The middle segment of a robot thumb is a hollow case, split on its mid plane x = 0. Design the half that holds the heads of its three pivots. Datum: the middle pivot, y away from the palm, z upward, x measured outward from the mid plane; mm.

- Three 2.97 barrels with hexagon heads, 3.8 across flats, cross the case: at 0, 0 and 5.5, -4.3 with heads bearing at x 8.5, and at 15, 14 with its head bearing at x 6.6. The heads must not turn.
- The base segment's nose and a side link reach x 6.8 round the first two.
- The tip's lugs reach x 3.1 round the third.
- The side link brings up to 480 N to this half. The middle pivot takes that push and the tip's together, up to 630 N on this half.
- A silicone sleeve grips the segment between its joints and needs a recess 0.45 deep.
- An inner link, a spring and a sensor tail pass through the middle.

Dry indoor use; 1,000 a year.

Three pivots at two different widths, inside a curved skin, make this a casting. I die-cast it in A380 and part it on the mid plane, so that one core forms the whole inside. Openings lean 3 degrees where core and cavity meet.

At the lower end a lobe laps over the base segment's nose, with its inner face at x 7.05, a quarter of a millimetre clear. At the upper end an ear comes in to x 3.25 beside the tip's lugs. Between them the room is 4.5 mm deep, for the link, spring and tail.

The pivot holes are reamed to 3 mm. Hexagonal recesses hold the barrels' heads, so only the screws opposite need a driver. The lobe leaves 1.45 mm of bore, and the middle pivot loads it hardest: 630 / (3 × 1.45) = 145 MPa, against a yield of about 160, so only a tenth is in hand. The rims may still bed in slightly at full load. The skin is sunk 0.45 mm between the joints for the sleeve.

The part in FreeCAD (millimetres):

```python
"""Thumb middle head side. The middle pivot lies at y 50.5, z 69; the finished half lies on -X, so the brief's x runs along -X."""

import math
import FreeCAD as App
import Part
from FreeCAD import Vector


class Eye(tuple):
    """A round end of an outline: (a, b, r)."""


DRAFT = 1.0  # degrees, on cast and moulded walls
SHUT_OFF = 3  # degrees, on the edges of openings, where core and cavity shut on each other
PIVOT_D = 3
HEAD_AF = 3.8
HEAD_PLAY = 0.3
KNUCKLE_SEAT = 6.6
THUMB_SEAT = 8.5
SLEEVE_SUNK = 0.45
EAR_GAP = 3.25
THUMB_MIDDLE = (50.5, 69)
THUMB_LINK_PIN = (56, 64.7)
THUMB_TIP = (65.5, 83)
THUMB_FULL = 0.9
THUMB_ROWS = [(37, 21.5, 19, 55.5, 10), (50, 32.5, 28, 61.5, 10.3), (59.8, 44, 37, 68, 10.3), (66.5, 54, 43, 72.5, 10.1),
              (72, 63, 48, 76.8, 9.8), (76, 70.5, 55, 82.3, 9.1), (78, 77, 63, 88.3, 8.3), (79, 82, 69, 92, 7.8)]
THUMB_INSIDE = 7.05
MIDDLE_LOBE = [(51, 85), (51.6, 76.5, 2), Eye((*THUMB_MIDDLE, 3.8)), Eye((*THUMB_LINK_PIN, 6.2)), (64.7, 62.5, 4), (78, 62.6)]
MIDDLE_BROW = [(82, 75.1), (73, 75.8, 5), Eye((*THUMB_TIP, 4.2)), (60, 89)]
THUMB_SLEEVE_FROM = [(53, 85), (54.6, 72, 5), (61, 66.3, 6), (69, 66, 8), (79, 64)]
THUMB_SLEEVE_TO = [(81, 72.8), (70.5, 73.5, 6), (62, 79.7, 8), (58, 89)]
MIDDLE_ROOM = [(44, 56), (66.1, 56), (73.9, 70.5, 3), (76, 80), (70, 92), (60.9, 92), (61.7, 84.4), (55.5, 79.4), (51.5, 77.5), (42, 77.5)]
MIDDLE_FORK = [(42, 54), (60.2, 54), (62.3, 68, 3), (55.6, 77, 3), (40, 77)]
MIDDLE_DEEP = 4.5
X = Vector(1, 0, 0)


def tangent_arc(a, way, b):
    """The arc that leaves a along way and ends at b."""
    chord = b - a
    length = chord.Length
    u = chord * (1 / length)
    middle = a + (way + u) * (length / (2 * (1 + way.dot(u))))
    return Part.Arc(a, middle, b).toShape()


def outline(x, corners, inset=0.0):
    """The wire through (y, z) corners and eyes at that x, moved in by inset."""
    if sum(p[0] * q[1] - p[1] * q[0] for p, q in zip(corners, corners[1:] + corners[:1])) < 0:
        corners = corners[::-1]
    sides, arcs, ends = [], [], []
    for p, q in zip(corners, corners[1:] + corners[:1]):
        r0, r1 = (c[2] if isinstance(c, Eye) else 0 for c in (p, q))
        a, b = Vector(x, p[0], p[1]), Vector(x, q[0], q[1])
        lean = math.degrees(math.asin((r1 - r0) / (b - a).Length))
        way = App.Rotation(X, -lean).multVec((b - a).normalize())
        out = Vector(0, way.z, -way.y)
        sides.append((a + out * (r0 - inset), way, b + out * (r1 - inset)))
    for c, (_, before, a), (b, after, _) in zip(corners, sides[-1:] + sides, sides):
        if not isinstance(c, Eye):
            turn = math.atan2(before.cross(after).x, before.dot(after))
            tip = a + before * (-inset * math.tan(turn / 2))
            run = (c[2] - math.copysign(1, turn) * inset) * abs(math.tan(turn / 2)) if len(c) > 2 else 0
            a, b = tip - before * run, tip + after * run
        ends.append((a, b))
        arcs.append([tangent_arc(a, before, b)] if (b - a).Length > 1e-6 else [])
    lines = [Part.makeLine(p[1], q[0]) for p, q in zip(ends, ends[1:] + ends[:1])]
    return Part.Wire([e for arc, line in zip(arcs, lines) for e in (*arc, line)])


def drafted(start, end, corners, draft=DRAFT):
    """A prism along x that narrows from start to end."""
    inset = abs(end - start) * math.tan(math.radians(draft))
    return Part.makeLoft([outline(start, corners), outline(end, corners, inset)], True, True)


def hexagon(a, b, flats):
    return [(a + flats / math.sqrt(3) * math.sin(k * math.pi / 3), b + flats / math.sqrt(3) * math.cos(k * math.pi / 3)) for k in range(6)]


def even(rows, count):
    """Rows at even steps, on curves through the given ones that never overshoot them."""
    steps = [math.dist(a, b) for a, b in zip(rows, rows[1:])]
    rates = [[(v - u) / h for u, v in zip(a, b)] for a, b, h in zip(rows, rows[1:], steps)]
    slopes = [rates[0], *([2 * p * q / (p + q) if p * q > 0 else 0 for p, q in zip(a, b)] for a, b in zip(rates, rates[1:])), rates[-1]]
    starts, out = [sum(steps[:k]) for k in range(len(steps))], []
    for i in range(count):
        s = i * sum(steps) / (count - 1)
        k = max(j for j, start in enumerate(starts) if start <= s)
        t, h = (s - starts[k]) / steps[k], steps[k]
        out.append([(1 + 2 * t) * (1 - t) ** 2 * a + t * (1 - t) ** 2 * h * p + t * t * (3 - 2 * t) * b + t * t * (t - 1) * h * q
                    for a, b, p, q in zip(rows[k], rows[k + 1], slopes[k], slopes[k + 1])])
    return out


def bezier(*poles):
    curve = Part.BezierCurve()
    curve.setPoles(list(poles))
    return curve.toShape()


def arch(a, b, rise, full, lean=0.03):
    """Two curves from a over the crest to b; full is 0.55 for an ellipse and 1 for nearly square; lean gives the feet their draft."""
    top, half = (a + b) * 0.5 + rise, (b - a) * 0.5
    slant = (b - a).normalize() * (rise.Length * lean)
    return [bezier(a, a + (rise + slant) * full, top - half * full, top),
            bezier(top, top + half * full, b + (rise - slant) * full, b)]


def limb_section(row, grow=0.0):
    """A section of the thumb: its +X half, begun just beyond the mid plane."""
    y0, z0, y1, z1, half, full = row
    past = 0.2
    a, b = Vector(-past, y0, z0), Vector(-past, y1, z1)
    way = (b - a).normalize()
    a, b = a - way * grow, b + way * grow
    rise = Vector(half + grow + past, 0, 0)
    return Part.Wire(arch(a, b, rise, full) + [Part.makeLine(b, a)])


def limb(grow=0.0):
    rows = [(*r, THUMB_FULL) for r in THUMB_ROWS]
    return Part.makeLoft([limb_section(r, grow) for r in even(rows, 10)], True, False, False, 8)


def reamed(x, place, d, depth, lead=0.0):
    """What the reamer and countersink take away."""
    cuts = [Part.makeCylinder(d / 2, depth + 0.4, Vector(x - 0.4, *place), X)]
    if lead:
        cuts.append(Part.makeCone(d / 2 + lead + 0.4, d / 2, lead + 0.4, Vector(x - 0.4, *place), X))
    return cuts


def head_seats(seat, places):
    """Recesses for barrel heads, as they lie on the +X half."""
    return [drafted(seat, seat + 4, hexagon(*p, HEAD_AF + HEAD_PLAY / 2), -DRAFT) for p in places]


# Half of the thumb's middle segment, lying on +X: a lobe over the nose, the sleeve's recess and an ear for the tip.
# Parted on its mid plane, so that the die can core it
thumb = limb()
lobe = thumb.common(drafted(0, 12, MIDDLE_LOBE + THUMB_SLEEVE_FROM[::-1]))
brow = thumb.common(drafted(0, 12, MIDDLE_BROW + THUMB_SLEEVE_TO[::-1]))
sleeve = Part.Face(outline(0, THUMB_SLEEVE_FROM + THUMB_SLEEVE_TO, -0.4)).extrude(Vector(12, 0, 0))
recess = limb(-SLEEVE_SUNK).common(sleeve)
outer = lobe.fuse(brow).fuse(recess).removeSplitter()
for seat in head_seats(THUMB_SEAT, [THUMB_MIDDLE, THUMB_LINK_PIN]) + head_seats(KNUCKLE_SEAT, [THUMB_TIP]):
    outer = outer.cut(seat)

room = drafted(-1, MIDDLE_DEEP, MIDDLE_ROOM, SHUT_OFF)
room = room.cut(Part.makeCylinder(9 / 2, 3, Vector(EAR_GAP, *THUMB_TIP), X))
room = room.fuse(drafted(-1, THUMB_INSIDE, MIDDLE_FORK, SHUT_OFF)).removeSplitter()

holes = [*reamed(THUMB_INSIDE, THUMB_MIDDLE, PIVOT_D, 2),
         *reamed(THUMB_INSIDE, THUMB_LINK_PIN, PIVOT_D, 2),
         *reamed(EAR_GAP, THUMB_TIP, PIVOT_D, 4, 0.3)]

piece = outer.cut(room)
for hole in holes:
    piece = piece.cut(hole)

result = piece.mirror(Vector(0, 0, 0), X)
Part.show(result)
```
